Guard along the left front edge of a robotic mower. It keeps feet from the blade and hides the housing's flange. A mirrored part meets it at x 0. Datum: ground under the drive axle; x left, y rearward, z up; mm.
- Hangs under the flange: plane z 164.5 at y 0, falling 3° forward; edge from (0, −399) in an arc to (211, −369), then back to y −309
- The housing's tub hangs inside that edge: front at y −378 out to x 70, then slanting from y −372 to −360 at x 162, and 50 across round the castor's axis
- Thread-forming screws, 4.2, from below at (62, −387.5), (120, −380.5), (199, −337), and into a boss at (9, −386.5), tip z 99
- Locating pegs, 3.4 across, at (91, −384.5) and (199, −324)
- Bumper guide, 84 × 30, passes at x 0, z 127
- Castor swivels fully about (162, −345); fork top z 101; wheel and scrapers sweep 85 from that axis
- Holds a rubber bumper strap's eye, 8.1 bore, z 113 to 141, at (195, −359); a 4.2 screw from below keeps it on; the strap passes the wall
- Foot probe pushes 20 N; ground clearance at least 35
- Outdoors; 3,000 yearly

The castor decides the outline. It swings out past the front edge, so the band is arched over it, with its lower edge at z 107, 6 mm above the fork. Toward the middle, where nothing swings, the wall comes down to 42 mm above the ground as three teeth. Between them the gaps are about 24 mm wide: grass passes upright and a foot doesn't.

I mould it in polypropylene, 3 mm thick, which bends on a knock instead of cracking. With 20 N at a tooth's tip, the tooth's weakest section, 10.7 mm wide and 14 mm up, sees 17 MPa.

The screws pass bosses in the top, and a lug at the inner end takes the fourth, because the guide's window leaves no flange there to hold it. A plain lug would be too weak: 20 N on the inner tooth's tip has 55 mm of lever to it, and if the lug takes that alone, a section of 13.9 × 3 mm sees 53 MPa, where polypropylene yields at about 30. The wall beside the window takes a share by twisting, but even half leaves no margin. So the lug has a rib about 2 mm thick under each side, 10 mm deep at its free end and run down the wall to z 70. At the screw the ribs are 16 mm deep, and the lug sees about 4 MPa. Where they run out, the wall has 28 mm of lever and sees 16 MPa over the 23 mm from its inner end to the tooth's far side. The ribs stand 10 mm apart, so that the screw's head, 8 mm across, passes between them. A post 8.4 mm thick carries the strap's eye, beside a slot through the wall. Window, slot and cut edges lean 3°, so that the mould's halves can shut on each other without side cores.

The model, in CadQuery:

```python
"""Left skirt. The black band round the cross arm, arched over the castor, and half of the toothed guard."""

from math import cos, radians, sin, tan
import cadquery as cq

WALL = 3
DRAFT, STEEP, SHUT_OFF = 1, 0.7, 3  # on walls; on bosses, ribs and core pins; on edges along which the mould's halves shut on each other
PILOT_D = 3.4
CLEAR_D = 4.6
SLOPE, SEAM_Z = 3, 167.5  # the front tub's rim falls toward the nose
SKIRT_SCREWS = [(62, -387.5), (120, -380.5), (199, -337)]
SKIRT_PEGS = [(91, -384.5), (199, -324)]
PEG_HOLE = 4.5
SKIRT_LUG, SKIRT_LUG_Z = (9, -386.5), (96, 99, 110.5)  # its screw; the lug's underside and top, and the top of the tub's boss
LUG_RIB_Z = (69, 86)  # the underside of the lug's ribs, in the wall and at their free end
SKIRT_EDGE, SKIRT_TIP, SKIRT_ARCH, SKIRT_TEETH = 107, 42, 62, (18, 50, 82)
LINK = (84, 30)
LINK_Z = 127
ARM_Z, ARM_POST, ARM_POST_D = (113, 141), (195, -359), 8.4


def lean(height, draft=DRAFT):
    return height * tan(radians(draft))


def seam_z(y, above=0):
    return SEAM_Z + above + lean(y, SLOPE)


def seam(above=0):
    return cq.Plane(
        origin=(0, 0, SEAM_Z + above),
        xDir=(1, 0, 0),
        normal=(0, -sin(radians(SLOPE)), cos(radians(SLOPE))),
    )


def skirt_seat(y):
    return seam_z(y, -2 * WALL - 0.6)


def peg(place, d, tip, root, draft):
    """A round boss or hole along z: d across at the tip, wider at the root by the draft."""
    height = abs(root - tip)
    cone = cq.Solid.makeCone(
        d / 2, d / 2 + lean(height, draft), height, cq.Vector(*place, tip), cq.Vector(0, 0, root - tip)
    )
    return cq.Workplane(obj=cone)


def front_plan():
    """The plan of the front, bowed toward the nose."""
    bow = (
        cq.Workplane("XY")
        .moveTo(-211, -369)
        .threePointArc((0, -399), (211, -369))
        .lineTo(211, -309)
        .lineTo(-211, -309)
        .close()
    )
    return (
        cq.Sketch()
        .face(bow.val())
        .vertices("<Y")
        .fillet(32)
        .reset()
        .vertices(">Y")
        .fillet(26)
        .reset()
        .wires()
        .val()
    )


def skirt_body(inset):
    bottom = SKIRT_TIP - inset
    above = cq.Workplane(seam(-WALL - inset)).rect(1000, 1000).extrude(100)
    return (
        cq.Workplane(obj=front_plan())
        .toPending()
        .offset2D(2.2 - inset, "intersection")
        .extrude(160 - bottom, taper=DRAFT)
        .translate((0, 0, bottom))
        .cut(above)
    )


def skirt_window():
    """The skirt's inner end and the window for the bumper's guide; both edges lean."""
    foot, sill, side = SKIRT_TIP - 6, LINK_Z - 16.5, LINK[0] / 2 + 1
    end = lambda z: (0.2 + lean(z - SKIRT_ARCH, SHUT_OFF), z)
    return (
        cq.Workplane("XZ", origin=(0, -40, 0))
        .polyline([(-230, foot), end(foot), end(sill), (side, sill), (side + lean(170 - sill, SHUT_OFF), 170), (-230, 170)])
        .close()
        .extrude(400)
        .edges("|Y")
        .edges(">>X[-2]")
        .fillet(5)
    )


def arm_slot():
    """It runs right through the wall, and its sides lean."""
    top = ARM_Z[1] + 0.3
    return (
        cq.Workplane("XY", origin=(0, 0, 100))
        .polyline([(194.9, -360), (198.4, -379.4), (204.4, -377.6), (199.8, -359.5)])
        .close()
        .offset2D(lean(top - 100, SHUT_OFF), "intersection")
        .extrude(top - 100, taper=SHUT_OFF)
    )


def skirt_notches():
    """The gaps between the teeth, the arch over the castor, the slot for the bumper's arm, and the room for the tub."""
    gaps = [
        cq.Workplane("XZ", origin=(0, -250, 0))
        .polyline([(a + 2.5, 10), (b - 2.5, 10), (b - 5.3, SKIRT_ARCH), (a + 5.3, SKIRT_ARCH)])
        .close()
        .extrude(190)
        .edges("|Y and >Z")
        .fillet(9)
        for a, b in zip((-SKIRT_TEETH[0], *SKIRT_TEETH), SKIRT_TEETH)
    ]
    arch = (
        cq.Workplane("XZ", origin=(0, -250, 0))
        .moveTo(SKIRT_TEETH[-1] + 2, 10)
        .lineTo(260, 10)
        .lineTo(260, SKIRT_EDGE)
        .lineTo(150, SKIRT_EDGE)
        .threePointArc((104, 88), (SKIRT_TEETH[-1] + 6, 52))
        .close()
        .extrude(190)
    )
    room = (
        cq.Workplane("XY", origin=(0, 0, SKIRT_TIP - 2))
        .polyline([
            (-230, -381), (54, -381), (60, -382.5), (72, -375.5), (168, -374.5), (185, -365.5),
            (191.5, -350), (191.5, -325), (171.5, -315), (171.5, -50), (-230, -50),
        ])
        .close()
        .offset2D(4.2, "intersection")
        .extrude(170 - (SKIRT_TIP - 2), taper=SHUT_OFF)
    )
    return [*gaps, arch, arm_slot(), room]


def skirt_lug():
    """The lug under the bumper's guide, by which the skirt has a screw of its own, with a rib under each side, and the room above it."""
    (x, y), (low, high, top), (foot, tip) = SKIRT_LUG, SKIRT_LUG_Z, LUG_RIB_Z
    lug = (
        cq.Workplane("XY", origin=(0, 0, high))
        .moveTo(0, y - 12)
        .lineTo(x + 7, y - 12)
        .lineTo(x + 7, y + 4)
        .tangentArcPoint((-1.5, 1.5))
        .lineTo(0, y + 5.5)
        .close()
        .extrude(foot - high, taper=STEEP)
    )
    # between the ribs, for the screw's head and the driver
    gap = cq.Workplane("XY", origin=(x, y - 3, foot - 1)).rect(10.6, 22).extrude(low - foot + 1, taper=STEEP)
    # the ribs' sloping underside
    slope = (
        cq.Workplane("YZ", origin=(-1, 0, 0))
        .polyline([(y - 12, foot - 2), (y + 6, foot - 2), (y + 6, tip), (y - 12, foot)])
        .close()
        .extrude(x + 10)
    )
    screw = cq.Workplane("XY", origin=(x, y, low)).circle(CLEAR_D / 2).extrude(high - low)
    room = (
        cq.Workplane("XY", origin=(x - 2, y - 1.8, top + 1.5))
        .rect(22, 19.6)
        .extrude(high - top - 1.5, taper=3)
    )
    return lug.cut(gap).cut(slope).cut(screw), room


lug, room = skirt_lug()
skirt = skirt_body(0).cut(skirt_body(WALL))

# bosses for the screws
for x, y in SKIRT_SCREWS:
    skirt = skirt.union(peg((x, y), 9.4, skirt_seat(y), seam_z(y, -WALL - 1), 5))

for notch in [*skirt_notches(), room]:
    skirt = skirt.cut(notch)

# the post for the bumper arm's eye
post = peg(ARM_POST, ARM_POST_D, ARM_Z[0], seam_z(ARM_POST[1], -WALL - 1), STEEP)
skirt = skirt.union(post).union(lug)

screws = cq.Workplane("XY", origin=(0, 0, 130)).pushPoints(SKIRT_SCREWS).circle(CLEAR_D / 2).extrude(40)
peg_holes = cq.Workplane("XY", origin=(0, 0, 130)).pushPoints(SKIRT_PEGS).circle(PEG_HOLE / 2).extrude(40)
# cored hole for the arm's screw: its diameter is taken half way down
bottom, mouth = ARM_Z[1], ARM_Z[0] - 1
pilot = peg(ARM_POST, PILOT_D - 0.1 - lean(bottom - mouth, STEEP), bottom, mouth, STEEP)

result = skirt.cut(screws).cut(peg_holes).cut(pilot).cut(skirt_window())
```
